This is the large gear of the first reduction in a robot's forearm drive. It hangs on an upright 12 mm shaft, below that shaft's lower bearing. Take the bearing's lower face as zero and measure downward, in mm.

- The shaft ends at 21.7, with a 4 × 4 × 20 key and an M4 thread in its end. The gear also clamps the bearing's inner ring, 18.4 across.
- The driving pinion has 18 teeth of module 0.8. It stands 50.0 away, with teeth from −1 to 11.
- Two M4 screws hold the bearing, 20 either side of the axis. Their heads reach down to 3.2, and a key must get to them with the gear in place.
- The gear room is a bore of 90, from 0 to 31, filled with oil.

Peak torque is 16 N m, reversing. Fitters must be able to draw the gear off cold. Quantity: 300 a year.

Fifty millimetres between centres calls for 107 teeth. The wheel is then 87.2 mm across and enters the 90 mm bore with 1.4 mm to spare all round.

The teeth lie from 4 to 12, just under the bearing screws, and mesh over 7 mm. The hub is 22 mm long. Its upper end narrows to 18 mm to press on the bearing's inner ring alone, and the end screw clamps it from below.

The bore slides on with about 0.01 mm of play. A key carries the torque: 16 / 0.006 = 2.7 kN. Four 9 mm holes on a 40 mm circle do two jobs: a puller hooks into them, and a key passes through to the bearing screws.

I turn and hob it from 16MnCr5, case-harden it, then grind the bore and lap the teeth.

CAD program (CadQuery, mm):

```python
"""J4 wheel. z runs up from the hub's lower end; the bearing's lower face, the brief's zero, lies at z = 22."""

import math
import cadquery as cq

PRESSURE_ANGLE = math.radians(20)


class Gear:
    def __init__(self, module, teeth, shift=0):
        self.module = module
        self.teeth = teeth
        self.shift = shift

    @property
    def pitch_r(self):
        return self.module * self.teeth / 2

    @property
    def tip_r(self):
        return self.pitch_r + self.module * (1 + self.shift)

    @property
    def root_r(self):
        return self.tip_r - 2.25 * self.module

    @property
    def backlash(self):
        return 0.02 * self.module  # lapped

    @property
    def base_r(self):
        return self.pitch_r * math.cos(PRESSURE_ANGLE)

    def half_tooth(self, r):
        """Half the angle that a tooth fills at a radius."""
        thick, roll = self.module * (math.pi / 2 + 2 * self.shift * math.tan(PRESSURE_ANGLE)) - self.backlash, math.acos(min(self.base_r / r, 1))
        return thick / 2 / self.pitch_r + math.tan(PRESSURE_ANGLE) - PRESSURE_ANGLE - math.tan(roll) + roll


class Hub:
    """A wheel's seat, with a parallel key to DIN 6885 A."""
    def __init__(self, bore, length, key):
        self.bore = bore
        self.length = length
        self.key = key


def polar(r, angle):
    return r * math.cos(math.radians(angle)), r * math.sin(math.radians(angle))


def spaced(count, first=0):
    return [first + 360 * k / count for k in range(count)]


J4_WHEEL = Gear(0.8, 107)
PINION_HUB = Hub(bore=12, length=22, key=4)
HOOK_D = 9
J4_WHEEL_HOOKS = (40, spaced(4))
WHEEL_FACE = 8
J4_WHEEL_Z = 10
HUB_D = 22
HUB_NOSE_D = 18


def keyway_top(bore, width):
    return bore / 2 + {3: 1.4, 4: 1.8, 5: 2.3, 6: 2.8}[width]  # DIN 6885


def spur_gaps(gear, z0, z1):
    """The involute gaps to cut from a blank; a tooth stands on +x."""
    def flank(r, side):
        half = math.degrees(gear.half_tooth(r))
        return cq.Vector(*polar(r, half if side < 0 else 360 / gear.teeth - half))

    low, high = gear.tip_r - 2 * gear.module, gear.tip_r + 0.08 * gear.module
    near, far = [[flank(low + share * (high - low), side) for share in (0, 0.1, 0.3, 0.6, 1)] for side in (-1, 1)]
    root_near, root_far = [flank(gear.root_r, side) * 0.8 + flank(gear.root_r, -side) * 0.2 for side in (-1, 1)]
    gap = (
        cq.Workplane("XY", origin=(0, 0, z0))
        .spline(near)
        .threePointArc(polar(high, 180 / gear.teeth), far[-1].toTuple()[:2])
        .spline(far[::-1])
        .lineTo(root_far.x, root_far.y)
        .lineTo(root_near.x, root_near.y)
        .close()
        .extrude(z1 - z0)
        .val()
    )
    return cq.Compound.makeCompound([gap.rotate(cq.Vector(0, 0, 0), cq.Vector(0, 0, 1), a) for a in spaced(gear.teeth)])


gear = J4_WHEEL
z = J4_WHEEL_Z
hub = PINION_HUB
hooks_d, hook_angles = J4_WHEEL_HOOKS
bore_r, hub_r = hub.bore / 2, HUB_D / 2

wheel = (
    cq.Workplane("XZ")
    .polyline([
        (bore_r, 0.3), (bore_r + 0.3, 0),
        (hub_r - 0.5, 0), (hub_r, 0.5), (hub_r, z),
        (gear.tip_r, z), (gear.tip_r, z + WHEEL_FACE),
        (hub_r, z + WHEEL_FACE), (hub_r, hub.length - 2),
        (HUB_NOSE_D / 2, hub.length),
        (bore_r + 0.5, hub.length), (bore_r, hub.length - 0.5),
    ])
    .close()
    .revolve(360, (0, 0, 0), (0, 1, 0))
)

wheel = wheel.cut(cq.Workplane(obj=spur_gaps(gear, z, z + WHEEL_FACE)))

keyway = cq.Workplane("XY").box(keyway_top(hub.bore, hub.key), hub.key, hub.length, centered=(False, True, False))
wheel = wheel.cut(keyway)

hook_holes = (
    cq.Workplane("XY", origin=(0, 0, z))
    .pushPoints([polar(hooks_d / 2, a) for a in hook_angles])
    .circle(HOOK_D / 2)
    .extrude(WHEEL_FACE)
)
result = wheel.cut(hook_holes)
```
